- Front of a busbar outlet: it keeps a sliding shutter in its well and lets only a tap-off's contacts through.
- Datum: casing's outer face on the outlet's centreline, at mid-height; x along the run, y up, z outward (mm).
- Seat: a rebate 44.6 x 107.2 with 1.5 corner radii, centred at (0, 5), in a polycarbonate moulding. Its ledge is 0.8 wide at z = 6.2, and the rim round it ends at z = 8.7. A lug 6 wide stands 0.8 into the rebate from the +x wall at y = -24.
- Shutter: moves along x just below, its face at z = 5.8.
- Tap-off: four jaws, each needing 11 x 13, at x = 0, y = ±12.5 and ±37.5; earth blade 13.5 x 3 at y = 55.5.
- The rim must stand proud of the plate, to press into a foam seal.
- A 12 mm test finger must not pass.
- Quantity: 80,000 a year.

A flat moulding is enough here. It is polycarbonate like its seat, so the two can be welded by ultrasound with no screws near the contacts.

The plate measures 44.4 x 107 mm, which leaves 0.1 mm a side in the rebate. At 1.5 mm thick its face lies at z = 7.7, and the rim still stands 1 mm above it for the seal. Its underside clears the moving shutter by 0.4 mm.

The jaw openings are 11 x 13 mm, as the tap-off needs, and their 11 mm width stops the finger. The earth slot is 14 x 4 mm, with 0.25 mm at each end of the blade and 0.5 mm on each face. Only 1 mm of plate remains above that slot, but most of this strip rests on the ledge.

A notch in one long edge fits over the lug. Turned end for end, the plate would put its earth slot at the wrong end, and the lug then keeps it from seating.

The model, in CadQuery:

```python
"""Face plate."""

import cadquery as cq

PLAY = 0.2
BAR_PITCH = 25
BAR_ZS = [(k - 1.5) * BAR_PITCH for k in range(4)]  # L3, L2, L1, N
OUTLET_UP = 5
TAB_Y = -24
LEDGE_Z = 6.2
WELL = (43, 105.6)
FACE_T = 1.5
REBATE = [s + 1.6 for s in WELL]
FACE_KEY = (1.6, 6)
OPENING, EARTH_SLOT, EARTH_SLOT_Y = (11, 13), (14, 4), 55.5  # for an earth blade 13.5 x 3, square or pointed


def block(places, size, r=0):
    """A block through the plate's thickness at each place, its upright edges rounded by r."""
    body = (
        cq.Workplane("XY", origin=(0, 0, LEDGE_Z))
        .pushPoints(places)
        .rect(*size)
        .extrude(FACE_T)
    )
    return body.edges("|Z").fillet(r) if r else body


PHASES = [(0, z) for z in BAR_ZS]
MIDDLE = [(0, OUTLET_UP)]

plate = (
    block(MIDDLE, [s - PLAY for s in REBATE], 1.5)
    .cut(block(PHASES, OPENING, 1))
    .cut(block([(0, EARTH_SLOT_Y)], EARTH_SLOT, 0.5))
    .cut(block([(REBATE[0] / 2, TAB_Y)], [s + PLAY for s in FACE_KEY]))
)

result = plate
```
